In a telescopic robot arm, built twelve times a year, something has to guide the rear end of the inner tube inside the outer one and pass on the lead screw's 900 N peak thrust, while the stretched arm presses it upwards with about 1.1 kN. From the rear end of the retracted stroke, on the tubes' common axis: the outer tube's bore is 52 mm high and 42 mm wide; the inner tube starts at 20 mm, with a 44 x 34 mm bore and M3 holes top and bottom at 30 and 42 mm, 5 mm right of centre; the bronze nut is 24 mm across and 30 mm long, with a round-ended flange, 10.6 mm wide and 46.6 mm high, at 5 to 10 mm and two M4 screws 18 mm above and below the axis. A 22 mm guard tube follows the nut, a fixed 8 mm conduit runs 12.5 mm left and 17.5 mm above the axis, and screw tips end level with the right wall, 20 mm above and below centre.

It slides on aluminium for 450 mm at a time and carries load as it goes, so it is acetal, greased, milled from a block at both ends.

The sliding head is 51.5 x 41.5 mm and 20 mm long, with 0.25 mm a side in the outer tube. The conduit needs a notch in the upper left corner, which leaves about 26 x 20 mm of the top face to bear the arm's 1.1 kN. That is 2 MPa, low for acetal. The notch clears the conduit by 0.5 to 0.7 mm. The two right-hand corners are cut back by up to 2.6 mm, so that they pass the screw tips.

A tongue 30 mm long fills the inner tube with 0.15 mm a side, and four M3 screws hold it there. The nut lies in a 24.1 mm bore with its flange in a slot, so the outward thrust goes straight into the block, and the two M4 screws take the pull back. The guard tube presses into a 21.9 mm seat at the far end.

The part in CadQuery (millimetres):

```python
"""Slide shoe. z runs forward on the tubes' axis, x to the left and y up; the shoe's rear end, the brief's zero, lies at z = 50."""

import cadquery as cq

PITCH = {3: 0.5, 4: 0.7}
LEAD_IN = 0.5
BEAM = (60, 50)
INNER = (50, 40)
BEAM_WALL = 4
TUBE_WALL = 3
BEAM_START = 50
INNER_START = 70
SHOE_SCREW_X = (80, 92)
CONDUIT_AT = (12.5, 17.5)
CONDUIT_D = 8
SCREW_GUARD_D = 22
NUT_END = BEAM_START + 30
TONGUE = (INNER[0] - 2 * TUBE_WALL - 0.6, INNER[1] - 2 * TUBE_WALL - 0.6)  # 0.3 a side in the inner tube's bore; the shoe's tongue is made 0.3 larger, which leaves 0.15 a side
UP = (0, 0, 1)


def seat(z, d, depth):
    """A bore with a lead-in."""
    return (
        cq.Workplane("XZ")
        .polyline([(0, z), (d / 2 + LEAD_IN, z), (d / 2, z - LEAD_IN), (d / 2, z - depth), (0, z - depth)])
        .close()
        .revolve(360, (0, 0), (0, 1))
    )


def tap(point, m, depth, way):
    """A blind thread, with its core hole two pitches deeper."""
    core = round(m - PITCH[m] + 0.01, 1)
    plane = cq.Plane(origin=point, normal=way)
    thread = cq.Workplane(plane).circle(m / 2).extrude(depth)
    return thread.union(cq.Workplane(plane).circle(core / 2).extrude(depth + 2 * PITCH[m]))


def make_slide_shoe():
    x, y = (size / 2 - BEAM_WALL - 0.25 for size in BEAM[::-1])
    u, v = (at - CONDUIT_D / 2 - 0.7 for at in CONDUIT_AT)
    rear = cq.Workplane("XY", origin=(0, 0, BEAM_START))

    shoe = (
        rear.polyline([(-x, -14), (2.6 - x, -y), (x, -y), (x, y), (2.6 - x, y), (-x, 14)])
        .close()
        .extrude(INNER_START - BEAM_START)
        .edges("|Z and (<Y or >Y)")
        .fillet(1)
    )
    tongue = (
        cq.Workplane("XY", origin=(0, 0, INNER_START))
        .rect(TONGUE[1] + 0.3, TONGUE[0] + 0.3)
        .extrude(30)
        .edges("|Z")
        .fillet(1)
    )
    conduit = (
        rear.moveTo(u, v)
        .lineTo(40, v)
        .lineTo(40, 40)
        .lineTo(u, 40)
        .close()
        .extrude(50)
        .edges("|Z and <X and <Y")
        .fillet(5.2)
    )
    body = (
        shoe.union(tongue)
        .cut(conduit)
        .cut(rear.slot2D(36 + 11, 11, 90).extrude(10))
        .cut(rear.circle(24.1 / 2).extrude(NUT_END - BEAM_START))
        .cut(seat(INNER_START + 30, SCREW_GUARD_D - 0.1, 20))
    )
    for s in (-1, 1):
        body = body.cut(tap((0, s * 18, BEAM_START + 10), 4, 13, UP))
        for z in SHOE_SCREW_X:
            body = body.cut(tap((-5, s * (TONGUE[0] + 0.3) / 2, z), 3, 8, (0, -s, 0)))
    return body


result = make_slide_shoe()
```
